This ring joins motor and reducer of a robot's shoulder and stands in the base. Heights count from its underside.

- Base: flat deck at 0 with an 85 mm opening, inside a 102 mm bore; twelve M3 threads on a 96 mm circle.
- Motor, from below, face at 0: pilot 50 mm, 3 mm high; four M4 screws on 70 mm, at 45°. An O-ring, 50 × 1 mm, seals the pilot.
- Reducer, from above, face at 12.5, sealed by its own O-ring, 53 × 1 mm, in a groove in that face: 70 mm outside; sixteen M3 screws on 62 mm, driven from below before the motor goes on. Its turning ring, 90 mm across, starts at 24.5.

Torque peaks at 56 N·m, the arm tilts the joint with 32 N·m, and a crash into the stops pushes about 7 kN sideways. Grease must stay in. We build 500 a year.

Motor and reducer must share one axis, so both pilots are turned in one piece of 6061-T6: a 50 mm bore, and a 70 mm recess 2.5 mm deep whose floor lies at 12.5 mm. Holes are drilled afterwards and the part is anodised.

The rim is 6 mm thick and 101.8 mm across. Drive torque asks little of it: 56 N·m / 48 mm / 12 = 97 N a screw. A crash is harder. At 2 kN preload each, the rim screws hold 0.15 × 24 kN = 3.6 kN by friction, less than 7 kN. The rim then slides 0.1 mm and bears on the base's bore, which wants a test.

The reducer's screw heads are sunk 4 mm into the underside, clear of the motor's face. Their circle is turned by 11.25°, so each M4 thread falls midway between two of them. A recess 52.8 mm across and 0.8 mm deep squeezes the 1 mm O-ring by a fifth.

The part in build123d (millimetres):

```python
"""Motor flange. Joins the shoulder's motor and reducer, and stands on the base's deck."""

import math
from build123d import *

LEAD_IN = 0.5
PITCH = {2: 0.4, 3: 0.5, 4: 0.7, 5: 0.8, 6: 1, 8: 1.25}
CLEAR = {2: 2.4, 3: 3.4, 4: 4.5, 5: 5.5, 6: 6.6, 8: 9}
SINK = {3: 6, 4: 7.5}  # counterbores
GROOVE_DEPTH = 0.8
SIZE_20 = dict(outside=90, spline=70, spline_t=9.5, length=33.5, gear=51, race=74, spline_circle=62, output_circle=84, seal=53, output_seal=76)
SPLINE_SCREWS = 16
SPLINE_TURN = 180 / SPLINE_SCREWS
MOTOR_GAP = 12.5
FLANGE_SEAL_D = 52.8  # recess for the O-ring round the shoulder motor's pilot
FLANGE_D, FLANGE_PLAY, FLANGE_RIM_T, FLANGE_BOSS_D, FLANGE_T = 102, 0.2, 6, 80, 15
FLANGE_CIRCLE, FLANGE_SCREWS, FLANGE_SINK, FLANGE_THREAD = 96, 12, 4, 8
FRAME_60 = dict(side=60, pilot=50, pilot_h=3, circle=70, ear=5.5, screws=4, shaft=14, shaft_l=30, journal=17, rotor=30, encoder=24)
DOWN = (Align.CENTER, Align.CENTER, Align.MAX)
FLIP = Rot(180, 0, 0)


def sin(degrees):
    return math.sin(math.radians(degrees))


def cos(degrees):
    return math.cos(math.radians(degrees))


def circle(diameter, count, start=0):
    """Places on a bolt circle."""
    return [(diameter / 2 * cos(a), diameter / 2 * sin(a)) for a in (start + 360 * k / count for k in range(count))]


def at(places, z, x=0, flip=False):
    """Locations at height z, shifted by x; flipped ones point down."""
    return [Location((x + u, v, z), (180 * flip, 0, 0)) for u, v in places]


def profile(*corners):
    """A section of (r, z) or (x, z) corners."""
    with BuildSketch(Plane.XZ) as section:
        Polygon(*corners, align=None)
    return section.sketch


def drill(diameter, depth):
    Cylinder(diameter / 2, depth, align=DOWN, mode=Mode.SUBTRACT)


def tap(size, depth):
    """A blind thread, drilled three pitches deeper."""
    drill(size, depth)
    drill(size - PITCH[size], depth + 3 * PITCH[size])


def sunk(size, sink, depth):
    """A clearance hole with its counterbore."""
    drill(SINK[size], sink)
    drill(CLEAR[size], depth)


def motor_holes(frame):
    return circle(frame["circle"], frame["screws"], 45)


def spline_holes(size):
    return circle(size["spline_circle"], SPLINE_SCREWS, SPLINE_TURN)


FLANGE_HOLES = circle(FLANGE_CIRCLE, FLANGE_SCREWS)

rim, boss, bore, spline, c = (FLANGE_D - FLANGE_PLAY) / 2, FLANGE_BOSS_D / 2, FRAME_60["pilot"] / 2, SIZE_20["spline"] / 2, LEAD_IN
with BuildPart() as flange:
    revolve(profile((bore, 0), (rim - c, 0), (rim, c), (rim, FLANGE_RIM_T), (boss, FLANGE_RIM_T), (boss, FLANGE_T), (spline + c, FLANGE_T), (spline, FLANGE_T - c), (spline, MOTOR_GAP), (bore, MOTOR_GAP)))
    with Locations(FLIP):
        drill(FLANGE_SEAL_D, GROOVE_DEPTH)
    with Locations(at(FLANGE_HOLES, FLANGE_RIM_T)):
        drill(CLEAR[3], FLANGE_RIM_T)
    with Locations(at(spline_holes(SIZE_20), 0, flip=True)):
        sunk(3, FLANGE_SINK, MOTOR_GAP)
    with Locations(at(motor_holes(FRAME_60), 0, flip=True)):
        tap(4, FLANGE_THREAD)

result = flange.part
```
